A laser cutter that must repeat to 0.01 mm needs a flat, steady bed for its guides. 200 a year.

Datum: bed centre, in mm, y to the front.

- It lies on steel pads and is held by M16 bolts at (±836, ±472). Jack screws locate its ends at x ±910.
- Two axis units, 335 wide and 1158 long, stand at x -527.5 and 627.5. Each has M8 screws 72 either side of its middle, at y ±160 and ±480, and puts 1400 N on the bed.
- Two fixture rails along x, centred at x 50, y -420 and 530: seven M5 screws each, 120 apart.
- Scrap falls from a field of 600 x 600 round (50, 191) into a hopper of 776 x 900 round (50, 55).
- Cables drop at (-601.5, 420), (553.5, 420) and (-770, -170), through bores of 40.
- A cable tray lies flat over the bolt at (-836, 472). It has M5 screws at x -836 and -724, y -60 and 560, and its drag chain has two more at x -800 and -760, y -8.
- Spare threads: M8 at x -396, 213 and 820, y ±622; M5 at x 888, y 0, ±210 and ±420.
- M16 lifting points: y ±360 on both axis units' middles.

Guides need a face that stays flat, and granite can be lapped flat and holds no welding stress. The slab is sawn, opened and drilled with diamond tools, and its top is lapped.

It measures 1820 x 1320 x 115 mm. The opening, 780 x 904 mm, is 2 mm larger all round than the hopper, so no stone ledge catches scrap. Its corners have a 20 mm radius.

Beside the opening 416 mm of width remains. With 5600 N of own weight over a span of 1672 mm and 1400 N at each axis, the moment is about 1.5 kN m, so the stress is 1.5 x 10⁶ / (416 x 115² / 6) = 1.6 MPa. That is low even for stone.

The bolt holes are 22 mm for M16, which lets the jack screws shift the bed. Wells of 80 x 40 mm sink the heads under the tray and just clear the right axis unit.

Stone holds no thread, so blind holes take glued steel inserts, with 0.2 mm for the glue.

CAD program (CadQuery, mm):

```python
"""Granite bed."""

import cadquery as cq


def pair(half, centre=0):
    return (centre - half, centre + half)


def row(count, step, centre=0):
    return [centre + step * (k - (count - 1) / 2) for k in range(count)]


def grid(xs, ys):
    xs, ys = (v if isinstance(v, (list, tuple)) else [v] for v in (xs, ys))
    return [(x, y) for x in xs for y in ys]


def within(places, points):
    """The points, repeated from each of the places."""
    return [(px + x, py + y) for px, py in places for x, y in points]


MIDDLE = 50  # x of the work area's centre
BED_X, BED_Y, BED_T = 910, 660, 115
OPENING_X, OPENING_Y, OPENING_R, OPENING_AT = 390, 452, 20, 55  # half sizes, corners, and y of the centre
BED_BOLTS, BED_BOLT_HOLE, BED_BOLT_WELL, BED_BOLT_SINK, BED_BEVEL = grid(pair(836), pair(472)), 22, 80, 40, 3
RAIL_PITCH = 60
Y_SPAN = 1155
Y_BASE_HOLES = grid(pair(72), row(4, 320))
Y_DROP = (-74, 420)
DROP_D = 40
CHAIN_DROP = (-770, -170)
CHAIN_HOLES = grid(pair(20), 12)
Y_TRAY_X, Y_TRAY_HOLES = -780, grid(pair(56), (-60, 560))
FIXTURE_RAIL_L, FIXTURE_RAILS = 816, pair(475)
FIXTURE_PITCH = 2 * RAIL_PITCH  # these rails carry little: every second hole is bolted, and flush caps shut the others
Y_UNITS = grid(pair(Y_SPAN / 2, MIDDLE), 0)
Y_TRAY, Y_CHAIN_END = (Y_TRAY_X, 0), (0, -20)  # on its tray
FIXTURE_SEATS = [(MIDDLE, OPENING_AT + y) for y in FIXTURE_RAILS]


def rail_holes(length, pitch=RAIL_PITCH):
    return grid(row(int((length - 12) // pitch) + 1, pitch), 0)


LARGE_INSERTS = [*within(Y_UNITS, Y_BASE_HOLES), *grid((-396, 213, 820), pair(622))]
SMALL_INSERTS = [
    *within(FIXTURE_SEATS, rail_holes(FIXTURE_RAIL_L, FIXTURE_PITCH)),
    *within([Y_TRAY], Y_TRAY_HOLES + within([Y_CHAIN_END], CHAIN_HOLES)),
    *grid(888, row(5, 210)),
]
LIFTING_INSERTS, CABLE_DROPS = within(Y_UNITS, grid(0, pair(360))), [*within(Y_UNITS, [Y_DROP]), CHAIN_DROP]
INSERT = {16: (30, 60), 8: (18, 30), 5: (12, 22)}  # diameter and length, by thread

opening = (
    cq.Workplane("XY", origin=(MIDDLE, OPENING_AT, -BED_T))
    .box(2 * OPENING_X, 2 * OPENING_Y, BED_T, centered=(True, True, False))
    .edges("|Z")
    .fillet(OPENING_R)
)

bed = (
    cq.Workplane("XY", origin=(0, 0, -BED_T))
    .box(2 * BED_X, 2 * BED_Y, BED_T, centered=(True, True, False))
    .faces(">Z")
    .chamfer(BED_BEVEL)
    .cut(opening)
    .faces(">Z")
    .workplane(origin=(0, 0, 0))
    .pushPoints(BED_BOLTS)
    .cboreHole(BED_BOLT_HOLE, BED_BOLT_WELL, BED_BOLT_SINK)
    .pushPoints(CABLE_DROPS)
    .hole(DROP_D)
)
for places, (d, length) in ((LIFTING_INSERTS, INSERT[16]), (LARGE_INSERTS, INSERT[8]), (SMALL_INSERTS, INSERT[5])):
    bed = bed.pushPoints(places).hole(d + 0.2, length)

result = bed
```
